A spray boom hangs on the two rear legs of a drone. This part fixes it to a leg without drilling the leg.

The datum is the leg's axis. The leg is a drawn tube, 20 ±0.1 mm, and leans 22° to the side. In front of it lies the boom's end block, with an upright flat face 13 mm from the axis. The block can have an M5 thread square to that face, placed to suit this part, outside the leg.

- The height on the leg must be adjustable when the boom is fitted.
- The boom weighs roughly 1.3 kg; a 3 g landing puts about 20 N on each leg, 25 mm in front of the axis. A 30 N push by hand at the boom's tip puts about 85 N on this part, fore and aft.
- Spray and daily rinsing.
- 400 a year. Few loose pieces, please: it is fitted under the tank.

Few loose pieces suggests one screw for both jobs. The part is a slit collar, and the screw that closes it passes on into the boom's block. Tightening it grips the leg and pulls the boom against the collar's flat front.

The bore is 20.2 mm, so the collar slides on the largest tube. The 4 mm slit leaves ample travel to close on the smallest. The screw passes through a slot in both ears, 5.5 mm wide and 9.5 mm long, its length pointing away from the leg and its middle 17 mm from the axis, which keeps 2.1 mm of metal between slot and bore. The ears end at 25 mm. Front and back are flat and 26 mm apart, so the front meets the block 13 mm from the axis. The wall behind the bore is 2.9 mm and bends as the slit closes.

The slot gives the height adjustment. The two legs lean toward each other, each by 0.4 mm per millimetre of height, while the threads in the boom stay where they are. The play of an M5 screw in a round 5.5 mm hole would therefore allow only 0.7 mm up or down; the slot allows 6 mm. The screw's head bears only on the slot's two long edges, so tighten it to 2 N m.

The boom folds forward on a hinge beside the block, and a square corner of the hinge then swings past the ears. Ears ending at 26 mm on a collar 16 mm long could catch it; 25 mm and 14 mm clear it by 0.5 mm.

The load is small, so 14 mm of length along the leg is enough. The collar is milled, bored and slit from one side in 6061-T6, the screw's slot milled across last, then tumbled and anodised.

CAD program (CadQuery, mm):

```python
"""Leg collar. A slit collar; the screw that shuts it also holds the boom."""

import cadquery as cq

CLEAR = {3: 3.4, 4: 4.5, 5: 5.5, 6: 6.6}
PIPE_BORE = 20.2
COLLAR_D, COLLAR_H, COLLAR_BOLT, COLLAR_EAR, COLLAR_SLIT = 26, 14, 17, 25, 4  # height and ears clear the boom's hinge as it folds
COLLAR_SLOT = 9.5  # lets the boom sit 6 higher or lower on the leaning legs


collar = (
    cq.Workplane("XY", origin=(-COLLAR_D / 2, 0, 0))
    .box(COLLAR_D / 2 + COLLAR_EAR, COLLAR_D, COLLAR_H, centered=(False, True, True))
    .edges("|Z and <X").fillet(12)
    .edges("|Z and >X").fillet(2)
)
bore = cq.Workplane("XY").circle(PIPE_BORE / 2).extrude(COLLAR_H, both=True)
slit = cq.Workplane("XY").box(COLLAR_EAR, COLLAR_SLIT, 2 * COLLAR_H, centered=(False, True, True))
# the screw's slot, through both ears
slot = (
    cq.Workplane("XZ")
    .center(COLLAR_BOLT, 0)
    .slot2D(COLLAR_SLOT, CLEAR[5])
    .extrude(COLLAR_D, both=True)
)

result = collar.cut(bore).cut(slit).cut(slot)
```
